Design the ISO-K63 clamp flange for a vacuum chamber's port, 95 mm across and 12 mm thick. Heights are from its back. The sealing face at 12 mm takes an O-ring and needs Ra 0.8 µm; a centring ring needs a recess 70.0 to 70.2 mm across, down to 7.5 mm. Claws hook in from the back, clear from 80 to 90 mm diameter, and bear at 2 mm height and on the outer wall. A 3 mm wire sits in the rim at 7 mm, root diameter 92 mm.

A 304 tube, 63.5 mm outside and 60.2 mm inside, enters from the back and ends at 6 mm, with a 0.2 mm chamfer on its outer edge. The joint must leave no crevice towards the vacuum, and air pushes the flange onto the tube with about 320 N. The port is baked at 150 °C. Yearly need is 1,500, from a shop whose lathes can't groove an end face.

The tube's joint is the main free choice. I weld it from the vacuum side, so the flange is 304 like the tube and gets a 63.6 mm socket, 6 mm deep. The 0.1 mm of play lines up the bores, and the gap stays open to air.

Between socket and recess remains a lip 1.5 mm thick with a 60.2 mm bore. It is about as thick as the tube's 1.65 mm wall, so both heat alike, and its edge at the seam stays square for fusing without filler. The socket's 0.2 mm corner radius clears the tube's chamfer.

Hollow bar is turned from both sides, with sealing face and recess cut in one chucking so that they run true. The claw groove is milled. I start it at 77 mm diameter, which makes it 6.5 mm wide for a stouter cutter and leaves a 6.7 mm hub wall. Chamfers of 0.4 mm break the rim, recess and claw-groove edges.

CAD program (FreeCAD, mm):

```python
"""Flange. The back lies on z = 0 and the sealing face looks up."""

import FreeCAD as App
import Part
from FreeCAD import Vector

TUBE_D = 63.5
TUBE_WALL = 1.65
BORE_D = TUBE_D - 2 * TUBE_WALL
FLANGE_D = 95
FLANGE_T = 12
RECESS_D = 70.1  # takes the ISO63 centring ring: 70.0 to 70.2
RECESS_DEPTH = 4.5
CLAW_OUTER_D = 90  # groove in the back, for ISO-K claw clamps
CLAW_INNER_D = 77
CLAW_DEPTH = 2
WIRE_R = 1.5  # groove in the rim, for the wire ring of an ISO-F bolt collar
WIRE_Z = 7  # its middle, from the back
SOCKET_D = TUBE_D + 0.1  # slip fit on the turned tube, which lines up the two bores
SOCKET_DEPTH = 6  # leaves a lip about as thick as the tube's wall
SOCKET_R = 0.2  # its corner
CHAMFER = 0.4  # rim, recess and claw groove
WIRE_CHAMFER = 0.3
SOCKET_CHAMFER = 0.3
RECESS_R = 0.4
CLAW_R = 0.3


def circles(shape, z, *diameters):
    """The round edges of these diameters at height z."""
    level = [e for e in shape.Edges if isinstance(e.Curve, Part.Circle) and abs(e.Curve.Center.z - z) < 0.01]
    return [e for e in level if any(abs(2 * e.Curve.Radius - d) < 0.01 for d in diameters)]


flange = Part.makeCylinder(FLANGE_D / 2, FLANGE_T)
flange = flange.makeChamfer(CHAMFER, circles(flange, 0, FLANGE_D) + circles(flange, FLANGE_T, FLANGE_D))

# Bore and centring recess
flange = flange.cut(Part.makeCylinder(BORE_D / 2, FLANGE_T))
flange = flange.cut(Part.makeCylinder(RECESS_D / 2, RECESS_DEPTH, Vector(0, 0, FLANGE_T - RECESS_DEPTH)))
flange = flange.makeChamfer(CHAMFER, circles(flange, FLANGE_T, RECESS_D))
flange = flange.makeFillet(RECESS_R, circles(flange, FLANGE_T - RECESS_DEPTH, RECESS_D))

# Weld socket
flange = flange.cut(Part.makeCylinder(SOCKET_D / 2, SOCKET_DEPTH))
flange = flange.makeChamfer(SOCKET_CHAMFER, circles(flange, 0, SOCKET_D))
flange = flange.makeFillet(SOCKET_R, circles(flange, SOCKET_DEPTH, SOCKET_D))

# Claw groove
claw_groove = Part.makeCylinder(CLAW_OUTER_D / 2, CLAW_DEPTH).cut(Part.makeCylinder(CLAW_INNER_D / 2, CLAW_DEPTH))
flange = flange.cut(claw_groove)
flange = flange.makeChamfer(CHAMFER, circles(flange, 0, CLAW_INNER_D, CLAW_OUTER_D))
flange = flange.makeFillet(CLAW_R, circles(flange, CLAW_DEPTH, CLAW_INNER_D, CLAW_OUTER_D))

# Wire groove
flange = flange.cut(Part.makeTorus(FLANGE_D / 2, WIRE_R, Vector(0, 0, WIRE_Z)))
for z in (WIRE_Z - WIRE_R, WIRE_Z + WIRE_R):
    flange = flange.makeChamfer(WIRE_CHAMFER, circles(flange, z, FLANGE_D))

result = flange
Part.show(result)
```
